- Purpose: soften the first contact when a robot's shoulder overruns its range. Two of these meet side by side, 69 mm from the hinge.
- Each surrounds the head of an M8 cap screw, Ø13 and 8 high.
- Under the head stands a steel bush. Datum is the top of its Ø14 flange: the barrel is Ø10.5 and 2 high, and the head sits on it.
- The piece must stay on without glue and come off with the screw.
- Contact must come about 2.5° before the screw heads meet.
- Push up to 810 N, from a drive that is already braking.
- The opposite casting's face is 12 mm above the datum.
- Quantity: 3,600 a year, indoors.

Heads of Ø13 meet when their centres are 13 mm apart. At 69 mm radius, 2.5° is 3 mm, so the sleeve must be Ø16. With play and draft, that leaves about 1.4 mm of wall at the foot of the head and 1.2 mm near its top, which needs a tough, elastic material. I mould it in TPU.

- A floor 2 mm thick reaches under the screw head, and the head keeps the sleeve on. The hole is Ø10.7, with 0.1 play round the barrel, so the screw clamps steel and not plastic.
- The sleeve is 10 high, level with the top of the head, and leaves 2 mm to the opposite casting.
- The outside and the well each lean 0.1 mm over their height, so the sleeve leaves the mould.

The thin wall is meant for a braked overrun. A full-speed hit goes through to the screw heads, and the sleeve is then renewed.

The model, in build123d:

```python
"""Shoulder stop."""

from build123d import *

CAP_HEAD = {3: (5.5, 3, 2.5), 4: (7, 4, 3), 5: (8.5, 5, 4), 6: (10, 6, 5), 8: (13, 8, 6)}
LEAD_IN = 0.5
SHOULDER_STOP = dict(d=16, h=11, screw=8, length=16, seat=3, bush=10.5)
STOP_FLANGE = 1
STOP_PLAY = 0.2


def turned(*profile):
    """A solid of revolution from (radius, z) corners."""
    with BuildPart() as part:
        with BuildSketch(Plane.XZ):
            Polygon(*profile, align=None)
        revolve(axis=Axis.Z)
    return part.part


def stop_profile(stop):
    outer, well, bore, lean = stop["d"] / 2, (CAP_HEAD[stop["screw"]][0] + STOP_PLAY) / 2, (stop["bush"] + STOP_PLAY) / 2, 0.1
    top, seat = stop["h"] - STOP_FLANGE, stop["seat"] - STOP_FLANGE
    return [(bore, 0), (outer, 0), (outer - lean, top - LEAD_IN), (outer - LEAD_IN, top), (well + lean, top), (well, seat), (bore + lean / 2, seat)]


result = turned(*stop_profile(SHOULDER_STOP))
```
